- The face to which users bolt their grippers on a 4 kg robot arm. Tools are changed often.
- Front face to ISO 9409-1-31.5-4-M5: 40 mm outside, 20 mm recess, four M5 threads at 45°, 135°, 225° and 315° on a 31.5 mm circle, 5 mm pin hole at 90°.
- Behind it, a reducer's hub with a 24 mm centring bore. Six M3 threads, 6.3 mm deep, lie on the same 31.5 mm circle, 14° to each side of 0°, 180° and 270°. A slot for a 3 mm dowel is at 112.5°.
- The hub is open in the middle and full of grease. An O-ring with a 1.5 mm cord waits in its bore, on a ledge 3.15 mm below the hub's face. A screw head ends 3 mm below that face.
- Peak torque 16 N m.
- Indoors, handled with bare hands. 500 a year.

Users' threads wear out first, so the flange is stainless steel: M5 lasts longer in it than in aluminium, and it needs no paint on a fitting face. Grade 303 cuts freely.

All bolts share one circle, so the six M3 screws sit in pairs between the tool threads, with heads sunk 3.3 mm in 6 mm counterbores. At about 2 kN each they hold 6 × 2 kN × 0.15 × 15.75 mm = 28 N m by friction, against 16. The dowel only sets the angle.

The plate is 8 mm thick, which gives M5 its full depth. It stays closed in the middle, as it is the lid of the grease room. A 24 mm spigot, 2 mm long, centres it and presses on the O-ring. A 10 mm pocket in the spigot raises the room over the screw head from 1 to 3 mm.

It is turned from bar, then drilled, tapped and reamed.

The model, in FreeCAD:

```python
"""Tool flange."""

import math
import FreeCAD as App
import Part
from FreeCAD import Vector

LEAD_IN = 0.5
PILOT_PLAY = 0.02  # comes off the spigot
DOWEL_GRIP = 0.02
CLEARANCE = {3: 3.4, 4: 4.5, 5: 5.5, 6: 6.6, 8: 9, 10: 11}
FLANGE_D, FLANGE_T, FLANGE_PCD, FLANGE_RECESS = 40, 8, 31.5, (20, 6)  # ISO 9409-1-31.5-4-M5
HUB_SPIGOT, FLANGE_SPIGOT_L, FLANGE_POCKET = 24, 2, 10
J6_DOWEL_D, J6_DOWEL_ANGLE = 3, 112.5
Z = Vector(0, 0, 1)


def polar(r, angle):
    return r * math.cos(math.radians(angle)), r * math.sin(math.radians(angle))


def ring(pcd, count, phase=0.5):
    """Points on a bolt circle."""
    return [Vector(*polar(pcd / 2, 360 * (k + phase) / count), 0) for k in range(count)]


def through_holes(spots, d):
    return [Part.makeCylinder(d / 2, FLANGE_T + 2, spot - Z) for spot in spots]


def counterbores(spots, d, depth):
    return [Part.makeCylinder(d / 2, depth + 1, spot + Z * (FLANGE_T - depth)) for spot in spots]


def turned(points):
    """Revolves a section about z."""
    spots = [Vector(r, 0, h) for r, h in points]
    section_face = Part.Face(Part.makePolygon([*spots, spots[0]]))
    return section_face.revolve(Vector(0, 0, 0), Z, 360)


def flange_section():
    """The flange is closed in the middle: it is the lid of the J6 reducer's grease room."""
    r, spigot, (recess, depth), c, end = FLANGE_D / 2, (HUB_SPIGOT - PILOT_PLAY) / 2, FLANGE_RECESS, LEAD_IN, -FLANGE_SPIGOT_L
    outside = [(r - c, FLANGE_T), (r, FLANGE_T - c), (r, 0), (spigot, 0), (spigot, end + c), (spigot - c, end)]
    front = [(recess / 2 + c, FLANGE_T), (recess / 2, FLANGE_T - c), (recess / 2, FLANGE_T - depth), (0, FLANGE_T - depth)]
    return outside, [*front, (0, 0), (FLANGE_POCKET / 2, 0), (FLANGE_POCKET / 2, end)]


FLANGE_SCREWS = [Vector(*polar(FLANGE_PCD / 2, pair + side * 14), 0) for pair in (180, 270, 360) for side in (-1, 1)]
flange_tool_holes = through_holes(ring(FLANGE_PCD, 4), 5)
flange_pin_hole = through_holes([Vector(0, FLANGE_PCD / 2, 0)], 5)
j6_dowel_hole = through_holes([Vector(*polar(FLANGE_PCD / 2, J6_DOWEL_ANGLE), 0)], J6_DOWEL_D - DOWEL_GRIP)
flange_screw_holes = through_holes(FLANGE_SCREWS, CLEARANCE[3])
flange_screw_heads = counterbores(FLANGE_SCREWS, 6, 3.3)


def joined(outside, inside):
    return outside + inside[::-1]


def make_tool_flange():
    flange = turned(joined(*flange_section()))  # ISO 9409-1-31.5-4-M5
    for hole in flange_tool_holes + flange_pin_hole + flange_screw_holes + flange_screw_heads + j6_dowel_hole:
        flange = flange.cut(hole)
    return flange


result = make_tool_flange()
Part.show(result)
```
